In the flooded nose of an underwater vehicle, a forward-looking sonar needs a firm seat, and two frame members need their forward ends tied together. One part does both.

Datum: the vehicle's axis and the plane where the frame members end.
- Frame members: 12 mm thick and 40 mm deep, just under the skin, 52.5° below horizontal on each side.
- Above: an aluminium deck with its underside 6 mm over the axis.
- Skin outside radius: 216 mm at 28 mm behind the plane, 160 mm at 112 mm ahead. Skin thickness 6 mm.
- Sonar: 4.5 kg, back face 210 × 100 mm, centred 54 mm below the axis. It has four M6 threads, 120 mm apart across and 60 mm in height, and a 20 mm cable plug in the middle of its back. Its back may lie up to 15 mm ahead of the plane.
- Snatch load 2 g. 6 needed yearly, for sea water.

At 2 g the sonar pulls with only 4.5 × 19.6 = 88 N, so strength isn't the issue. The part needs a flat face, a rim that fits the skin and edges that weld well. A half disc laser-cut from 12 mm 6061-T6 plate gives all three.

Its straight top edge meets the deck's underside. Its round edge has a radius of about 194 mm, taken at the forward face, where the skin is narrowest, so the whole thickness fits inside. The frame members butt against the aft face and need no slots.

Four 6.6 mm holes match the sonar's threads, with the screws put in from behind. A 60 mm hole in the middle passes the 20 mm plug with room to guide it through.

The part in build123d (millimetres):

```python
"""Lower bow rib. Carries the forward sonar on its face.

The plate is drawn lying on its aft face: z runs forward from the plane where the frame members end, y up from the vehicle's axis.
The stations in NOSE_LINE, TAIL_LINE and CHIN_RIB_X count forward from a point 2028 mm behind that plane.
"""

import math
from bisect import bisect
from functools import cache
from typing import NamedTuple
from build123d import *

BODY_R = 365
SKIN = 6
NOSE_LINE = [(1230, BODY_R), (1400, 357), (1600, 326), (1800, 280), (2000, 216), (2140, 160), (2230, 110), (2288, 58), (2310, 0)]
TAIL_LINE = [(-2400, 85), (-2200, 155), (-2000, 223), (-1800, 287), (-1600, 334), (-1400, 358), (-1180, BODY_R)]
TAIL_SLOPE = 0.35
WEB = 12
LONGERON_DEPTH = 40
CHIN_RIB_X = 2028
STRIP_Z = 12
CLEARANCE = {3: 3.4, 4: 4.5, 5: 5.5, 6: 6.6, 8: 9, 10: 11}
SUNK_HEAD = 2.24  # ISO 10642, times the thread


def fore(x, y=0, z=0):
    return Location(Plane((x, y, z), (0, 1, 0), (1, 0, 0)))


OVER = Rot(180, 0, 0)


def within(place, others):
    return [place.inverse() * other for other in others]


def each(places, *inner):
    return [place * spot for place in places for spot in inner]


class Bore(NamedTuple):
    """A drilled hole that runs along -z of its place."""

    at: Location
    d: float
    depth: float
    tap: float = 0
    tap_depth: float = 0
    sink: float = 0
    ream: bool = False


def clear(seats, size, grip, sunk=False):
    return [Bore(at, CLEARANCE[size], grip + 2, sink=SUNK_HEAD * size * sunk) for at in seats]


def face_of(points):
    return Face(Wire.make_polygon(points))


def chamfered(profile):
    """(diameter, z, chamfer) corners as (radius, z) points."""
    corners, points = [Vector(p[0] / 2, p[1]) for p in profile], []
    for k, (corner, given) in enumerate(zip(corners, profile)):
        sides = (corners[k - 1], corners[(k + 1) % len(corners)])
        points += [corner + (side - corner).normalized() * given[2] for side in sides] if len(given) > 2 else [corner]
    return [(p.X, p.Y) for p in points]


def half_section(profile):
    return face_of([(r, 0, z) for r, z in chamfered(profile)])


def drill(holes, curved=False):
    """Takes the holes out of the piece that is being built; a doubly curved wall takes them as spline faces."""
    cutters = []
    for h in holes:
        mouth, lead = h.tap or h.d, max(2, h.d / 4)
        profile = [(0, lead), (h.sink + 2, lead), (h.sink + 2, 1), (mouth, (mouth - h.sink) / 2)] if h.sink else [(0, lead), (mouth, lead)]
        profile += [(h.tap, -h.tap_depth), (h.d, -h.tap_depth)] * bool(h.tap)
        profile += [(h.d, -h.depth), (0, -h.depth - 0.3 * h.d)]
        cutters.append(h.at * Rot(0, 0, 40) * Solid.revolve(half_section(profile), 360, Axis.Z))
    add([c.transform_geometry(Matrix()) for c in cutters] if curved else cutters, mode=Mode.SUBTRACT)


def plate(outline, thickness, holes=()):
    with BuildPart() as piece:
        extrude(outline, amount=thickness, dir=(0, 0, 1))
        if holes:
            drill(holes)
    return piece.part


@cache
def meridian(depth=0):
    """Tail, parallel body and nose as edges in XY, depth under the skin."""
    curves = []
    for line, ends in ((TAIL_LINE, [(1, TAIL_SLOPE), (1, 0)]), (NOSE_LINE, [(1, 0), (0, -1)])):
        ends = [Vector(end).normalized() for end in ends]
        outer = Edge.make_spline([Vector(p) for p in line], ends)
        steps = [math.sin(k * math.pi / 80) for k in range(38)] + [1]
        curves.append(Edge.make_spline([outer @ t + (outer % t).cross(Vector(0, 0, depth)) for t in steps], ends, scale=False))
    tail, nose = curves
    return tail, Edge.make_line(tail @ 1, nose @ 0), nose


@cache
def stations(depth):
    tail, _, nose = meridian(depth)
    return [curve @ (k / 400) for curve in (tail, nose) for k in range(401)]


def radius_at(x, depth=0):
    points = stations(depth)
    k = min(max(bisect(points, x, key=lambda p: p.X), 1), len(points) - 1)
    a, b = points[k - 1], points[k]
    return a.Y + (b.Y - a.Y) * (x - a.X) / (b.X - a.X)


FRAME_DEPTH = SKIN + 0.3
BOW_DECK_Z = STRIP_Z + WEB / 2
LOOKOUT = fore(CHIN_RIB_X + WEB, 0, -54)
LOOKOUT_SCREWS = [Pos(x, y, -WEB) * OVER for x in (-60, 60) for y in (-30, 30)]
CHIN_RIB = fore(CHIN_RIB_X)
CHIN_RIB_HOLES = clear(within(CHIN_RIB, each([LOOKOUT], *LOOKOUT_SCREWS)), 6, WEB)


def slotted_disc(x, longerons=(), web=WEB):
    """A frame that fits the skin at its narrow side x, with a slot for each longeron."""
    with BuildSketch() as disc:
        Circle(round(radius_at(x, FRAME_DEPTH), 1))
        for angle in longerons:
            with Locations(Rot(0, 0, angle) * Pos(round(radius_at(x, FRAME_DEPTH + LONGERON_DEPTH) - 0.05, 1), 0)):
                Rectangle(2 * LONGERON_DEPTH, web + 0.4, align=(Align.MIN, Align.CENTER), mode=Mode.SUBTRACT)
    return disc.sketch


with BuildSketch() as outline:
    add(slotted_disc(CHIN_RIB_X + WEB))
    with Locations((0, BOW_DECK_Z - WEB)):
        Rectangle(2 * BODY_R, BODY_R, align=(Align.CENTER, Align.MAX), mode=Mode.INTERSECT)
    with Locations((0, LOOKOUT.position.Z)):
        Circle(30, mode=Mode.SUBTRACT)

result = plate(outline.sketch, WEB, CHIN_RIB_HOLES)
```
